- Couples a servo's output shaft to the potentiometer that reads its angle.
- The output shaft has a socket with round ends, 5.4 x 3.8 mm and 2.4 deep. Its mouth is the datum.
- The potentiometer shaft is Ø3 with two flats, 2.0 apart, and enters 2.05 deep. The flats begin below the mouth.
- Any play here becomes an error of the servo's angle, so there should be none.
- The joint is pushed together blind, by hand, and comes apart for repairs. The output shaft also floats 0.1 mm along its axis.
- The only torque is the potentiometer's own drag. The case gets warm, and there is grease nearby.
- 2,000 a year.

Two rigid parts can't fit without play and still slide together by hand, so the key has to give a little. I mould it in TPU of 55 Shore D, stiff enough to hold the angle against a potentiometer's drag.

Outside it is 0.04 mm larger than the socket, at 5.44 x 3.84 mm, and stays there by its press. Inside, the hole clears the shaft everywhere: Ø3.4 round and 2.3 mm across the flats. Only four ribs touch, two on each flat, 1.4 mm apart. Each is a 0.7 mm round that stands 0.05 mm into the flat's place. Small ribs yield easily, where a full-face squeeze would make the key hard to push on.

The ribs start with a 0.3 mm ramp for the blind fit, and the far end has a 0.3 mm chamfer to enter the socket. All its features run along one axis, so a plain open-and-shut mould makes it.

The part in build123d (millimetres):

```python
"""Potentiometer key."""

from functools import cache
from build123d import *

LEAD_IN = 0.3
SOCKET_L, SOCKET_W, SOCKET_DEPTH = 5.4, 3.8, 2.4
KEY_PRESS, KEY_FLATS, KEY_BORE, KEY_RIB_D, KEY_RIB_X, KEY_GRIP = 0.04, 2.3, 3.4, 0.7, 0.7, 0.05
POT_FLATS = 2
ON = (Align.CENTER, Align.CENTER, Align.MIN)


def rim(part, z, radius=None):
    """The edges of a part that lie at one height; with a radius, only the circles of that size."""
    edges = [e for e in part.edges() if all(abs((e @ t).Z - z) < 1e-5 for t in (0, 0.3, 1))]
    return [e for e in edges if radius is None or e.geom_type == GeomType.CIRCLE and abs(e.radius - radius) < 1e-5]


def key_way():
    """The key's hole, clear of the shaft but for two ribs on each flat, which start with a ramp."""
    rib_y = (POT_FLATS + KEY_RIB_D) / 2 - KEY_GRIP
    with BuildPart(mode=Mode.PRIVATE) as way:
        with BuildSketch():
            Circle(KEY_BORE / 2)
            Rectangle(2 * KEY_BORE, KEY_FLATS, mode=Mode.INTERSECT)
        extrude(amount=SOCKET_DEPTH)
        with GridLocations(2 * KEY_RIB_X, 2 * rib_y, 2, 2):
            Cone(KEY_RIB_D / 2 - LEAD_IN, KEY_RIB_D / 2, LEAD_IN, align=ON, mode=Mode.SUBTRACT)
            with Locations((0, 0, LEAD_IN)):
                Cylinder(KEY_RIB_D / 2, SOCKET_DEPTH, align=ON, mode=Mode.SUBTRACT)
    return way.part


@cache
def make_potentiometer_key():
    """A hard elastomer, 55 Shore D."""
    with BuildPart() as key:
        with BuildSketch():
            SlotOverall(SOCKET_L + KEY_PRESS, SOCKET_W + KEY_PRESS)
        extrude(amount=SOCKET_DEPTH)
        chamfer(rim(key, SOCKET_DEPTH), LEAD_IN)
        add(key_way(), mode=Mode.SUBTRACT)
    return key.part


result = make_potentiometer_key()
```
